Shaft of a small servo motor: 6,000 rpm, 3.4 Nm peak, 3,000 a year. Distances run from the front bearing's front face, positive to the rear.
- Front bearing 12 x 28 x 8. A lip seal for 12 mm runs between -7 and -2.
- Sun pinion in front, pressed in: shank 7.02 mm, 13 mm long, its shoulder at -15.5. The press needs about 6 kN, and no bearing may carry it.
- Laminated core: bore 14 mm, 40 mm long, from 19 mm. A balance ring 3 mm thick with a 13.99 mm bore holds it from behind.
- Rear bearing 10 x 26 x 8 from 94.5 mm, fixed axially on the shaft.
- Encoder hub from 105 mm: taper 1:10, 8 mm at its large end, 10 mm long, with an M3 centre screw.
- The front bearing and core go on from their own ends.

Every seat is coaxial, so this is a turned part in 42CrMo4, 130.5 mm long. The seal land is hardened, and the journals, core seat, taper and pinion bore are ground. A wheel can't grind a sharp corner: it leaves a fillet, and that would hold the core's first sheet, whose bore has no chamfer, off the collar. So the core seat and both bearing journals each have a relief 1 mm wide and 0.2 mm deep where they meet their shoulders, cut into the seat. 39 of the core's 40 mm keep their press fit.

Diameters fall from the middle to both ends. A 16.5 mm collar separates the front bearing from the core and is the stop for both. The core seat is 14.015 mm, a press fit of 0.015 mm for the core, and it also holds the balance ring.

The pinion's bore is 7 mm and 15 mm deep, 2 mm more than the shank. It leaves 2.5 mm of wall under the 12 mm journal; 0.02 mm of interference holds about 22 Nm.

Behind the core the shaft is 13 mm and steps down to the 10 mm journal. That shoulder locates the rear bearing. Before the bearing is on, it also stands on a tube while the pinion is pressed in: about 50 mm² carries 6.2 kN at some 120 MPa. A retaining-ring groove behind the bearing fixes it.

CAD program (CadQuery, mm):

```python
"""Rotor shaft, with z toward the rear from its front end, which is at -15.5 mm in the brief. The X_ values count from the gearmotor's mounting face, at -53.5 mm in the brief."""

import cadquery as cq

X_ENCODER_HOUSING = 156
JOURNAL = 0.006
PITCH = {1.6: 0.35, 2: 0.4, 2.5: 0.45, 3: 0.5, 4: 0.7, 5: 0.8}
X_FRONT_BEARING = 53.5
X_REAR_BEARING = 148
X_STACK = 72.5
SHEET, SHEETS = 0.5, 80
STACK_L = SHEET * SHEETS
CORE_BORE = 14
CORE_PRESS = 0.015
BALANCE_T = 3
X_ROTOR = 38
SHANK_D = 7
SHANK_L = 13
X_TAPER, TAPER_D, TAPER_L, TAPER = 158.5, 8, 10, 1 / 10
ROTOR_L = X_TAPER + TAPER_L - X_ROTOR
RELIEF_W, RELIEF_DEPTH = 1, 0.2  # where a ground seat meets its shoulder, for the wheel to run out

FRONT_R = (12 + JOURNAL) / 2
CORE_R = (CORE_BORE + CORE_PRESS) / 2
REAR_R = (10 + JOURNAL) / 2
Z_SHOULDER = X_FRONT_BEARING + 8 - X_ROTOR
Z_STACK = X_STACK - X_ROTOR
Z_BALANCE = Z_STACK + STACK_L + BALANCE_T
Z_REAR = X_REAR_BEARING - X_ROTOR
Z_TAPER = X_TAPER - X_ROTOR

# root diameter, z, width
GROOVES = [
    (9.6, X_ENCODER_HOUSING - X_ROTOR, 1.1),
    (2 * (FRONT_R - RELIEF_DEPTH), Z_SHOULDER - RELIEF_W, RELIEF_W),
    (2 * (CORE_R - RELIEF_DEPTH), Z_STACK, RELIEF_W),
    (2 * (REAR_R - RELIEF_DEPTH), Z_REAR, RELIEF_W),
]


def tap_hole(d, thread):
    """The drilled depth under so much thread."""
    return thread + 1.6 * PITCH[d]


THREAD = {"ring": 5.8, "barrel": 7.3, "tie": 7.2, "pad": 7.4, "housing": 6, "encoder": 6, "earth": 6.2, "cover": 7, "rotor": 9, "ledge": 5.1, "board": 5.2}  # lengths

# turned body, from the bore's mouth round the outside to the rear end
body = (
    cq.Workplane("XZ")
    .polyline([
        (SHANK_D / 2 + 0.5, 0),
        (FRONT_R - 0.6, 0),
        (FRONT_R, 0.6),
        (FRONT_R, Z_SHOULDER),
        (16.5 / 2 - 0.3, Z_SHOULDER),
        (16.5 / 2, Z_SHOULDER + 0.3),
        (16.5 / 2, Z_STACK),
        (CORE_R, Z_STACK),
        (CORE_R, Z_BALANCE),
        (13 / 2, Z_BALANCE + 2),
        (13 / 2, Z_REAR),
        (REAR_R, Z_REAR),
        (REAR_R, Z_TAPER - 0.4),
        (REAR_R - 0.4, Z_TAPER),
        (TAPER_D / 2, Z_TAPER),
        ((TAPER_D - TAPER * TAPER_L) / 2, ROTOR_L),
        (0, ROTOR_L),
        (0, SHANK_L + 2),
        (SHANK_D / 2, SHANK_L + 2),
        (SHANK_D / 2, 0.5),
    ])
    .close()
    .revolve(360, (0, 0), (0, 1))
    .faces(">Z").edges().chamfer(0.3)
)

for root, z, width in GROOVES:
    body = body.cut(
        cq.Workplane("XY", origin=(0, 0, z)).circle(10).circle(root / 2).extrude(width)
    )

# tapped hole in the rear end
result = (
    body.faces(">Z").workplane()
    .cskHole(3, 4, 90, depth=tap_hole(3, THREAD["rotor"]))
)
```
